This piece forms the back and both side walls of a medicine compartment in a delivery robot. Separate stainless sheets close it above and below. It is wiped with disinfectant and lit by UV-C.

Measure depth from the back of the door frame, width from the middle, height from the compartment floor.
- Contents: a tote 300 wide, 325 deep, 190 mm high.
- Door frame: stainless, its opening 376 mm wide, from 2 to 260 mm high; the walls end at its back.
- Room: 468 mm between the cabinet's columns; a lock at 284 mm high, with 20 mm of insulation below it.
- Lamp on the back wall: M4 screws at ±80 mm, 232 mm high; its 8 mm plug points out through the wall at the same height, 40 mm off the middle toward the robot's rear.
- Door-stop bar between the side walls: M4 screws at depths of 48 and 58 mm, 256 mm high. It loads one wall with up to 210 N along the depth and 260 N outward.
- 200 are needed a year.

Wiping and UV-C rule out paint and plastic, so the walls are stainless steel 304. One laser-cut strip, 0.61 mm thick, is rolled to a U. Back and sides then have no seam, and the 12 mm inner radius of the corners can be wiped clean.

Inside it is 380 mm wide, 373 mm deep and 262 mm high. That takes the tote with room for the lamp, and puts the walls 2 mm outside the frame's opening on every side, so the frame has a lip to weld to.

The door-stop bar sets the highest load. Two screws share 210 N, so each presses on its hole with 105 / (4 × 0.61) = 43 MPa, well within what the sheet bears. These holes lie 6 mm below the upper edge, which the welded ceiling stiffens against the outward push; that is to be tested. The back wall has two 4.5 mm holes for the lamp and a 9 mm hole for its plug.

The model, in build123d:

```python
"""Upper liner. The back of the door frame is at x = 208, and depth runs from it toward -x; y is the width from the middle, + toward the robot's rear; z is the height from the compartment floor."""

from build123d import *

WALL = 3  # the robot's outer covers, not this liner
BAND_TOP = 345
CLEAR = {3: 3.4, 4: 4.5, 5: 5.5, 6: 6.6}
LEAD_HOLE = 9
DECK_TOP = BAND_TOP - WALL
FRAME_X = 208
LINER_T, LINER_Y, LINER_X, LINER_H, LINER_R, LINER_LIP, PAD_T = 0.61, 190, -165, 262, 12, 2, 20
LINER_FLOOR_T = 0.76
LINER_Z = DECK_TOP + PAD_T + LINER_FLOOR_T
CEILING_Z = LINER_Z + LINER_H
COOLER_X = 20
COOLER_Z = 520
COOLER_HOLE = 92
COOLER_SCREWS = 106
UV_Z, UV_HOLES, UV_PLUG = CEILING_Z - 30, (-80, 80), -40
ARM_PIN_X = 155
ARM_PLATE_T, ARM_PLATE_SCREW_X = 8, (-5, 5)
ARM_PLATE_Z = CEILING_Z - LINER_LIP - ARM_PLATE_T
UP = (0, 0, 1)
RIGHT = (1, 0, 0)
BACK = (0, 1, 0)
FORE = (0, -1, 0)
CUT = Mode.SUBTRACT
HANG = (Align.CENTER, Align.CENTER, Align.MAX)


def at(point, way=UP):
    """A place whose z points that way."""
    return Plane(origin=point, z_dir=way).location


def holes(points, d, depth, way=UP):
    """Holes from the points, into a face that looks that way."""
    with Locations(*[at(p, way) for p in points]):
        Cylinder(d / 2, depth, align=HANG, mode=CUT)


def square(pitch):
    return [(sx * pitch / 2, sy * pitch / 2) for sx in (-1, 1) for sy in (-1, 1)]


def bent(plane, path, t, r):
    """The section of a sheet, t thick, that lies to the left of a path and is bent at an inner radius r."""
    points = [Vector(*p) for p in path]
    lefts = [Vector(0, 0, 1).cross(b - a).normalized() for a, b in zip(points, points[1:])]
    pairs = list(zip([lefts[0], *lefts], [*lefts, lefts[-1]]))
    other = [p + (m + n) * (t / (1 + m.dot(n))) for p, (m, n) in zip(points, pairs)]
    with BuildSketch(plane) as section:
        Polygon(*points, *reversed(other), align=None)
        for p, q, (m, n) in list(zip(points, other, pairs))[1:-1]:
            inner, outer = (q, p) if m.cross(n).Z > 0 else (p, q)
            fillet(section.vertices().sort_by_distance(inner)[0], r)
            fillet(section.vertices().sort_by_distance(outer)[0], r + t)
    return section.sketch


def window(plane, centre, w, h, r, depth):
    """A rounded opening, cut to both sides of a plane."""
    with BuildSketch(plane) as outline:
        with Locations(centre):
            SlotOverall(w, h) if 2 * r == h else RectangleRounded(w, h, r)
    extrude(outline.sketch, amount=depth, both=True, mode=CUT)


ARM_PLATE_SCREWS = [(ARM_PIN_X + x, ARM_PLATE_Z + ARM_PLATE_T / 2) for x in ARM_PLATE_SCREW_X]
COOLER_HOLES = [(COOLER_X + u, COOLER_Z + v) for u, v in square(COOLER_SCREWS)]
cooled = False

path = [(FRAME_X, -LINER_Y), (LINER_X, -LINER_Y), (LINER_X, LINER_Y), (FRAME_X, LINER_Y)]
with BuildPart() as liner:
    extrude(bent(Plane.XY, path, LINER_T, LINER_R), amount=LINER_H, dir=UP)
    for way in (FORE, BACK):
        holes([(x, -way[1] * LINER_Y, z - LINER_Z) for x, z in ARM_PLATE_SCREWS], CLEAR[4], LINER_T, way)
    holes([(LINER_X, y, UV_Z - LINER_Z) for y in UV_HOLES], CLEAR[4], LINER_T, RIGHT)
    holes([(LINER_X, -UV_PLUG, UV_Z - LINER_Z)], LEAD_HOLE, LINER_T, RIGHT)
    if cooled:
        window(Plane.XZ.offset(-LINER_Y), (COOLER_X, COOLER_Z - LINER_Z), COOLER_HOLE, COOLER_HOLE, 3, 1)
        holes([(x, LINER_Y, z - LINER_Z) for x, z in COOLER_HOLES], CLEAR[4], LINER_T, FORE)

result = liner.part
```
